A pilot's camera hangs under the nose of a farm drone, but its screw holes don't match the bosses in the moulded floor. One part must join the two. The datum is the middle of the camera's hole line; "back" is toward the tail.

- Camera foot: 2.6 mm thick, with two 3.3 mm holes 48 mm apart. It reaches 5 mm behind the hole line and is fixed from below with M3 x 6 screws.
- Floor: two bosses 32 mm apart, 12 mm behind the hole line, for 2.9 mm tapping screws driven from below.
- The floor's front edge is 7 mm ahead of the hole line, and nothing may pass it.
- The camera weighs 78 g, and landings reach three times its weight.
- It is exposed to spray and dust. 3,000 a year.

The load is only 0.078 x 9.81 x 3 = 2.3 N, so threads and edges settle the sizes. A flat plate joins the two hole patterns without any bends.

I cut it from 4 mm 5052 aluminium, 60 x 25 mm with 4 mm corner radii. The M3 x 6 screws pass the 2.6 mm foot and have 3.4 mm left, all of which finds thread in the plate. The camera can then be changed without disturbing the screws in the plastic bosses, which stand fewer removals.

The tapped holes lie 6 mm from the front edge, and the plate stays 1 mm behind the floor's edge. The floor screws have 3.4 mm clearance holes, and their heads stay clear of the foot. Laser cutting needs no tool; drilling, tapping and tumbling finish it.

CAD program (CadQuery, mm):

```python
"""Camera adapter. The middle of the camera's hole line is at (0, -232), and the tail lies toward +y; z = 0 is the underside, where the camera's foot bears."""

import cadquery as cq

ADAPTER_SCREWS = [(-16, -220), (16, -220)]
CAMERA_SCREWS = [(-24, -232), (24, -232)]
CAMERA_AT = (0, -240, 456)
ADAPTER = 4
NICHE_Y = CAMERA_AT[1] + 1  # the floor's front edge


def hole(spots, diameter):
    return cq.Workplane("XY").pushPoints(spots).circle(diameter / 2).extrude(ADAPTER)


adapter = (
    cq.Workplane("XY", origin=(0, NICHE_Y + 1, 0))
    .box(60, -213 - (NICHE_Y + 1), ADAPTER, centered=(True, False, False))
    .edges("|Z")
    .fillet(4)
    .cut(hole(ADAPTER_SCREWS, 3.4))
    .cut(hole(CAMERA_SCREWS, 3))
)

result = adapter
```
